The backrest of a gait trainer moves up and down along a column, with its pad in front. This part is the backrest's upright spine, behind the column, to which everything on it is fixed.

Datum: the lower end, on the axis.

- Two cross members with 25.4 mm square openings clamp it by set screws from behind, at heights 0 to 15 and 324 to 339.
- Three plastic guides with the same opening are fitted between them. The tips of their M4 screws locate from behind at 30, 173 and 309.
- A gas spring, 19 mm thick, enters from below. A 6 mm pin across the machine holds its eye at 230 and pushes up with 150 N.
- The headrest's 20 mm square stem slides in from above. An M8 knob at 364, on the right, clamps it, in a collar that reaches up to 379.
- Load: 250 N rearward on the backrest, taken by the guides.
- In view, touched and wiped daily. 300 a year.

The neighbours want a 25 mm square outside and room for a 20 mm stem and a 19 mm spring inside. Square tube of 25 × 25 × 2 has a 21 mm bore and serves both, so the spring and the stem need no room of their own. The stem has only 0.5 mm on each side, which a weld bead could fill, so the tube is bought with its inner bead rolled flat.

Strength is no issue. The cross members sit right beside the end guides, so 250 N acts about 22 mm from its support: 250 × 22 / 1,187 = 5 MPa.

I choose stainless 304, polished. The stem slides in it and hands touch it, and there is no paint to scrape or chip. It is sawn to 383 mm, which ends 4 mm above the collar, and drilled in a jig.

The 6 mm hole for the spring's pin is reamed through both walls so that the pin presses in. It bears with 150 / (6 × 4) = 6 MPa. Three 4.2 mm holes in the rear wall take the tips of the guide screws, which stop the guides from creeping. One 8.2 mm hole in the right wall lets the knob press on the stem.

CAD program (FreeCAD, mm):

```python
"""Back slide. The backrest's spine, behind the column. The gas spring lies in its foot, and the headrest's stem in its top."""

import FreeCAD as App
import Part
from FreeCAD import Vector

X = Vector(1, 0, 0)
Y = Vector(0, 1, 0)
BACK_TUBE = (25, 25, 2)
BACK_ENDS = (427, 1035)
HIP_BLOCK_H = 40
SLIDE_TOP = 1075
GAS_L = 455
GAS_PIN = (6, 28)
GAS_FOOT = BACK_ENDS[0] + HIP_BLOCK_H
YOKE_ZS = (692, 1016)
COLLAR_H = 30
COLLAR_Z = 1041
GUIDE_ZS = (707, 850, 986)


def rounded_bar(w, h, r, length):
    bar = Part.makeBox(w, h, length, Vector(-w / 2, -h / 2, 0))
    return bar.makeFillet(r, [e for e in bar.Edges if e.BoundBox.ZLength > length / 2])


def tube(w, h, wall, length):
    outer = rounded_bar(w, h, 2 * wall, length)
    return outer.cut(rounded_bar(w - 2 * wall, h - 2 * wall, wall, length))


def drill(shape, points, way, d, depth):
    """Holes from the points along way."""
    return shape.cut([Part.makeCylinder(d / 2, depth, Vector(*p), way) for p in points])


(w, h, wall), foot = BACK_TUBE, YOKE_ZS[0]
spine = tube(w, h, wall, SLIDE_TOP - foot)
spine = drill(spine, [(0, -h / 2, COLLAR_Z + COLLAR_H / 2 - foot)], Y, 8.2, wall)
spine = drill(spine, [(0, -h / 2, GAS_FOOT + GAS_L - foot)], Y, GAS_PIN[0], h)
spine = drill(spine, [(-w / 2, 0, z + COLLAR_H / 2 - foot) for z in GUIDE_ZS], X, 4.2, wall)

result = spine
Part.show(result)
```
